We need the right-hand outer shell of a small unmanned glider's fuselage, one a year. Datum: x = 0 on the centre plane, y aft from the nose, z up from the wing's underside.

- It meets the left shell at x = 0.
- Front: a nose cap at y = 20, half width 43, z -76 to -14.
- Rear: a motor bulkhead at y = 968 to 980, half width 29.6 and z ±29.6 at its rear face.
- Inside: a tray at z = -40, reaching x = -32, and x = -40 from y = 572 to 713.
- The wing and its fairing lie on z = 0 from y = 572 aft.
- A removable canopy meets it along (y, z) = (112, -3), (430, 20), (536, 47).
- A speed controller at y = 768 to 824 and the motor behind the bulkhead need cooling air.

Formers carry most of the landing load, which includes 50 N each from battery and payload at 10 g. It works in dry air and sun, on grass. Tooling is charged to this one aircraft.

One aircraft pays for the tool, so I form the shell from ABS sheet over a single raised tool and rout the openings afterwards. A laminate would need a mould as well as a pattern. Bare ABS turns brittle in the sun, so the shell is painted white outside.

The split on the centre plane makes every section shrink away from the tool's base, so the shell lifts off. The edge stops 0.075 mm short of the plane, which leaves half the bond line.

The wall is 1.25 mm, since formers carry the main loads. The section is fuller than an ellipse and swells to a half width of 59 mm at y = 350, which leaves room beside the tray.

The canopy opening has 14 mm radii at its front corner, its knee and its rear corner, and the wing opening has 6 mm, to keep cracks from starting there. A deck 36 mm long stays between them and ties the sides together. Air enters by a 44 x 13 mm slot at y = 655, ahead of the controller, and leaves by a larger 60 x 13 mm slot at y = 898.

CAD program (CadQuery, mm):

```python
"""Right pod half."""

from math import copysign, cos, pi, sin
import cadquery as cq

GLUE = 0.15  # bond line
POD = [(20, 43, -76, -14), (112, 51, -84, 10), (230, 57, -88, 32), (350, 59, -89, 47), (450, 59, -88, 55), (560, 56, -84, 60),
       (670, 52, -76, 60), (780, 48, -65, 55), (870, 45, -52, 48), (930, 40, -41, 40), (980, 31, -31, 31)]
POD_FULL, POD_WALL = 2.5, 1.25
POD_END = POD[-1][0]
CANOPY = [(112, -3), (430, 20), (536, 47)]  # y and z along the sill
CANOPY_R = 14
SADDLE_Y, SADDLE_R = 572, 6  # the pod's back comes off with the wing
VENTS = [(655, -36, 44, 13), (898, -18, 60, 13)]  # inlet and outlet: y, z, length, height


def pod_section(y, half, belly, back, inset=0):
    def full(v):
        return copysign(abs(round(v, 9)) ** (2 / POD_FULL), v)
    turns = [k * pi / 8 for k in range(16)]
    points = [cq.Vector((half - inset) * full(sin(t)), y, (belly + back) / 2 - ((back - belly) / 2 - inset) * full(cos(t))) for t in turns]
    return cq.Wire.assembleEdges([cq.Edge.makeSpline(points, periodic=True, parameters=list(range(17)))])


def pod_body(inset=0):
    return cq.Workplane(obj=cq.Solid.makeLoft([pod_section(*row, inset) for row in POD]))


def pod_shell():
    return pod_body().cut(pod_body(POD_WALL))


def canopy_opening():
    """Side view of the canopy."""
    return (
        cq.Workplane("YZ")
        .polyline([*CANOPY, (CANOPY[-1][0], 90), (CANOPY[0][0], 90)])
        .close()
        .extrude(-80)
        .edges("|X and (not >Z)")
        .fillet(CANOPY_R)
    )


def saddle_opening():
    y0, y1 = SADDLE_Y, POD_END + 20
    return (
        cq.Workplane("YZ")
        .moveTo((y0 + y1) / 2, 45)
        .rect(y1 - y0, 90)
        .extrude(-80)
        .edges("|X")
        .fillet(SADDLE_R)
    )


right_half = (
    cq.Workplane("YZ", origin=(-GLUE / 2, POD_END / 2, 0))
    .rect(POD_END + 20, 200)
    .extrude(-80)
)

result = pod_shell().intersect(right_half).cut(canopy_opening()).cut(saddle_opening())
for y, z, length, height in VENTS:
    result = result.cut(cq.Workplane("YZ").moveTo(y, z).slot2D(length, height).extrude(-80))
```
